- Holds the turning platter of a rotary table down in its cast iron body. It turns with the platter's spindle and runs under the body's centre bore.
- Datum: the body's ring-shaped running face, which looks down. It surrounds the 36 mm bore and lies in a recess of 54 mm diameter and 12 mm depth. Nothing may project from the recess, because the machine's table closes it.
- The spindle ends 0.47 mm above the datum. It has four M4 threads, 8 mm deep, on a 26 mm circle, and a 14.5 mm centre hole that must stay open.
- Running gap: 0.03 mm, set from below at assembly and again after wear.
- With the table upright, the work's weight tips the platter and loads one side of the running face with about 550 N.
- Oil reaches the face down the bore. Coolant may creep in.
- 1,500 a year.

The difficult demand is a 0.03 mm gap that can be reset. The spindle stops 0.5 mm short of the plate, so four M4 cap screws pull the plate up while four M4 jack screws push against the spindle's end. Both sets sit on the 26 mm circle, alternating every 45°.

The plate is turned from C45 bar, drilled and tapped, and blackened. Its running face is ground, since a turned face could use up much of so small a gap.

- **50 mm diameter:** overlaps the body's face by 7 mm all round and leaves 2 mm to the recess wall.
- **6 mm thickness:** gives the jack screws full threads. With 4 mm screw heads it still ends 2 mm inside the recess.
- **16 mm bore:** leaves the spindle's 14.5 mm hole open.

With 550 N at the rim, bending across two screw holes is 550 x 15.8 / 225 mm³ = 39 MPa, which is low for this steel.

The model, in OpenSCAD:

```openscad
// Retaining plate, drawn upside down: z = 0 is the ground running face,
// which in the table looks up at the body's face, 0.03 mm below it.

$fn = 96;

CLEAR_4 = 4.5;
RETAINER_D = 50;
RETAINER_T = 6;
RETAINER_BORE = 16;
RETAINER_PCD = 26;
RETAINER_CHAMFER = 0.5;
eps = 0.01;

module washer(outer, bore, thickness, c) {
    rotate_extrude()
        polygon([
            [bore / 2, 0],
            [outer / 2, 0],
            [outer / 2, thickness - c],
            [outer / 2 - c, thickness],
            [bore / 2, thickness]
        ]);
}

module polar_holes(d, pcd, count, start = 0) {
    for (k = [0 : count - 1])
        rotate([0, 0, start + k * 360 / count])
            translate([pcd / 2, 0, -eps])
                cylinder(d = d, h = RETAINER_T + 2 * eps);
}

difference() {
    washer(RETAINER_D, RETAINER_BORE, RETAINER_T, RETAINER_CHAMFER);
    polar_holes(CLEAR_4, RETAINER_PCD, 4, 45);
    polar_holes(4, RETAINER_PCD, 4);
}
```
